- Pivot on which one blade of a folding drone propeller swings, ±90° by hand, for the product's life.
- Datum: underside of the hub's bar, z up.
- The hub's bar is 1.7 mm thick with a 3.0 mm hole. The blade's root lies under it, 1.8 mm thick with a 3.1 mm hole. Both are glass-filled nylon and must not be crushed.
- The blade must turn freely, but not rattle by more than about 0.2 mm along the pivot.
- Load at 9,500 rpm: the blade pulls outward with 73 N, across the pivot.
- Room: the motor's top is 4.4 mm below the bar; above the bar nothing is in the way within 5 mm of the axis.
- Outdoors.
- 480,000 a year.

At 480,000 a year a small headed pin is the natural piece, and stainless 304 can be upset cold and stands the weather.

The pull crosses the pivot where blade and bar meet. There the 3 mm shoulder carries 73 N over 7.1 mm², about 10 MPa in shear. The two nylon parts pull about 1.8 mm apart in height, which adds roughly 50 MPa of bending if the rivet takes it alone. Both are low for this steel.

The difficulty is closing the rivet without squeezing nylon. The shoulder therefore runs through both parts and ends level with the bar's top. A steel washer rests on it, and the hollow end, 2.15 mm outside and 1.4 mm inside, is rolled over the washer to 3.4 mm. The rolling force goes into the shoulder.

The shoulder's length leaves the blade 0.15 mm of play. The head is 5.2 mm across and 0.6 mm thick, and stays 1.8 mm clear of the motor.

CAD program (build123d, mm):

```python
"""Blade rivet."""

from build123d import *

BAR_Z = 19.6
HUB_TOP_Z = 21.3
ROOT_T = 1.8
BLADE_PLAY = 0.1
RIVET = dict(head=(5.2, 0.6), shoulder=3, neck=2.15, bore=1.4, roll=(3.4, 0.3))
WASHER = (2.2, 5, 0.3)  # ISO 7089 for M2


def rivet_profile(set_over=True):
    """Half section of a blade rivet; z is 0 under the hub's bar. Its shoulder runs through blade and bar and carries the washer,
    so that rolling the hollow end doesn't load the nylon. Before that, the end is longer by the volume of the roll."""
    low, high = -ROOT_T - 2 * BLADE_PLAY + 0.05, HUB_TOP_Z - BAR_Z
    (head, thick), (roll_d, roll_h), over = RIVET["head"], RIVET["roll"], high + WASHER[2]
    shoulder, neck, bore = (RIVET[name] / 2 for name in ("shoulder", "neck", "bore"))
    base = [(0, low - thick), (head / 2 - 0.2, low - thick), (head / 2, low - thick + 0.2), (head / 2, low), (shoulder, low), (shoulder, high), (neck, high)]
    a, b, hollow = roll_d / 2, roll_d / 2 - roll_h, [(bore, high), (0, high - 0.3)]
    if set_over:
        return base + [(neck, over), (a, over), (b, over + roll_h), (bore, over + roll_h)] + hollow
    tail = over + roll_h * ((a * a + a * b + b * b) / 3 - bore**2) / (neck**2 - bore**2)
    return base + [(neck, tail), (bore, tail)] + hollow


profile = rivet_profile()

with BuildPart() as part:
    with BuildSketch(Plane.XZ):
        Polygon(*profile, align=None)
    revolve()

result = part.part
```
